A cleaning robot needs a hinged lid over its dust bin, opened by a finger under the rear edge. Measure from the body's vertical axis (x aside, y rearward) and from the floor: the deck below lies at 71.5 mm. A fixed panel, 3 mm thick with its top at 75, continues the lid ahead of a seam at y -68; its edge lies 0.15 ahead of the seam and has a 0.5 chamfer on top, which the lid needs as it starts to rise. Together they form a rounded square, 303 across its sides and 320 across its corners, with a turret opening 90 across its sides and 94 across its corners, centred on the seam. The lid turns on two knurled steel pins, 2.5 in diameter (0.25 more over the knurl, which grips the lid) and 24 long, at x ±92, y -75.8, height 68. They lie under the panel, across deck slots 12.8 wide that are open below. It must open just past upright and stay there. A push of about 14 N at its far end tips the robot, and the hinge must bear that. 500,000 a year.

The pins lie ahead of the seam and under the fixed panel, so a straight arm would strike the panel's edge. Each arm instead bows down behind the pin, passes under it and comes up to it by a short spoke. Opened, the panel's edge enters that hollow. Just past upright the spoke bears under the panel and the lid's edge on top, which stops the lid.

Plate and arms are one PC-ABS moulding, 3 mm thick like the panel. The arms are 12 wide. A solid bow 4.8 deep would sink and cool slowly, so three grooves leave four ribs on a 2.4 flange. At the tipping push I estimate 60% of yield, still to be tested. The pin holes are 2.48, a press fit.

The seam edge is bevelled from 0.15 behind the seam at the top to 2.4 at the underside, so that it swings clear. Two feet 0.5 high rest on the deck.

The model, in CadQuery:

```python
"""Lid."""

import math
import cadquery as cq

STOUT = 3
FINE = 0.6
DECK = 71.5
LID = 75
LID_UNDER = LID - STOUT
LID_HALF, LID_CORNER, SEAM = 151.5, 160, -68
HINGE_X = 92
HINGE_Y = -75.8
HINGE_Z = 68
HINGE_W = 12
HINGE_PIN = 2.5
HINGE_BOW = (10.8, 15.6)
TURRET_HOLE_HALF = 45
TURRET_HOLE_CORNER = 47


def polar(r, angle, x=0, y=0):
    return x + r * math.cos(math.radians(angle)), y + r * math.sin(math.radians(angle))


def squircle(half, corner, at=(0, 0)):
    """The rounded square of lid and turret opening, in eight tangent arcs: half across its sides, corner across its corners, both from its middle."""
    small = 0.66 * half
    c = (corner - small) / math.sqrt(2)
    big = (c * c + (c - half) ** 2 - small * small) / (2 * (half - c - small))
    meet = math.degrees(math.atan2(c, c + big - half))
    outline = cq.Workplane("XY", origin=(0, 0, LID_UNDER)).moveTo(*polar(big, -meet, *polar(half - big, 0, *at)))
    for turn in range(0, 360, 90):
        side, next_side = polar(half - big, turn, *at), polar(half - big, turn + 90, *at)
        outline = (
            outline
            .threePointArc(polar(half, turn, *at), polar(big, turn + meet, *side))
            .threePointArc(polar(corner, turn + 45, *at), polar(big, turn + 90 - meet, *next_side))
        )
    return outline.close()


def top_plate():
    """Lid and front panel as one plate, before the seam parts them."""
    plate = squircle(LID_HALF, LID_CORNER).extrude(STOUT).faces(">Z").edges().chamfer(0.6)
    return plate.cut(squircle(TURRET_HOLE_HALF, TURRET_HOLE_CORNER, (0, SEAM)).extrude(STOUT))


def upright(x, z0, half0, z1):
    """A bar along y, half0 to each side of x at z0; its sides lean in by FINE on the way to z1."""
    half1 = half0 - abs(z1 - z0) * math.tan(math.radians(FINE))
    return (
        cq.Workplane("XZ")
        .polyline([(x - half0, z0), (x + half0, z0), (x + half1, z1), (x - half1, z1)])
        .close()
        .extrude(30, both=True)
    )


def hinge_arm():
    """The left one, about its pin, which runs along x. Just past open, its spoke bears under the panel and the lid's edge on top; 14 N at the lid's end tips the robot, at 60% of the arm's yield."""
    top, (inner, outer) = LID_UNDER - HINGE_Z, HINGE_BOW
    web = (inner + outer) / 2
    half = HINGE_W / 2 + 0.1
    lean = 2 * half * math.tan(math.radians(FINE))
    side = cq.Workplane("YZ", origin=(-half, 0, 0))

    # quarter bow, its outer half run on a little into the root
    bow = (
        cq.Workplane("XZ")
        .polyline([(-half, -inner), (-half, -outer), (half, lean - outer), (half, -inner - lean)])
        .close()
        .revolve(95, (0, 0, 0), (1, 0, 0))
        .cut(cq.Workplane("XY").box(20, web, 5, centered=(True, False, False)))
    )
    # root under the lid
    root = (
        side.polyline([(inner, -1.5), (outer - 3.2, -1.5), (22, top - 1), (22, top + 1), (inner, top + 1)])
        .close()
        .extrude(2 * half, taper=FINE)
        .cut(cq.Workplane("XY", origin=(0, 0, -5)).box(20, 30, 5, centered=(True, False, False)))
    )
    # spoke from the pin to the bow
    spoke = (
        side.polyline([(-1.5, 0), (-1.1, -outer), (2.9, -outer), (2.9, 0)])
        .close()
        .extrude(2 * half, taper=FINE)
        .cut(cq.Workplane("XY", origin=(0, 0, -web - 10)).box(20, 5, 10, centered=(True, False, False)))
    )
    # eye around the pin
    eye = (
        cq.Workplane("XZ")
        .polyline([(-half, 0), (-half, -3), (half, lean - 3), (half, 0)])
        .close()
        .revolve(360, (0, 0, 0), (1, 0, 0))
    )
    arm = bow.union(root).union(spoke).union(eye)
    arm = arm.intersect(upright(0, top + 1, HINGE_W / 2, -20))

    grooves = (
        cq.Workplane("YZ")
        .moveTo(*polar(web, -70))
        .threePointArc(polar(web, -35), (web, 0))
        .lineTo(web, top + 2)
        .lineTo(30, top + 2)
        .lineTo(*polar(30, -70))
        .close()
        .extrude(9, both=True)
    )
    for x in (-3.4, 0, 3.4):
        arm = arm.cut(grooves.intersect(upright(x, -20, 1.05, top + 2)))
    return arm.cut(cq.Workplane("YZ").circle((HINGE_PIN - 0.02) / 2).extrude(HINGE_W, both=True))


def make_lid():
    """One moulding with its two ribbed hinge arms."""
    arm = hinge_arm().translate((HINGE_X, HINGE_Y, HINGE_Z))
    # bevel that swings over the panel
    bevel = (
        cq.Workplane("YZ")
        .polyline([(-200, 60), (SEAM + 2.4, 60), (SEAM + 2.4, LID_UNDER), (SEAM + 0.15, LID - 0.5), (SEAM + 0.15, 80), (-200, 80)])
        .close()
        .extrude(200, both=True)
    )
    # feet
    foot = (
        cq.Workplane("XY", origin=(95, 105, DECK))
        .transformed(rotate=(0, 0, -45))
        .rect(8, 1.5)
        .extrude(LID_UNDER - DECK)
        .edges("|Z")
        .fillet(0.5)
    )
    lid = top_plate().cut(bevel)
    for shape in (foot, arm):
        lid = lid.union(shape).union(shape.mirror("YZ"))
    return lid


result = make_lid()
```
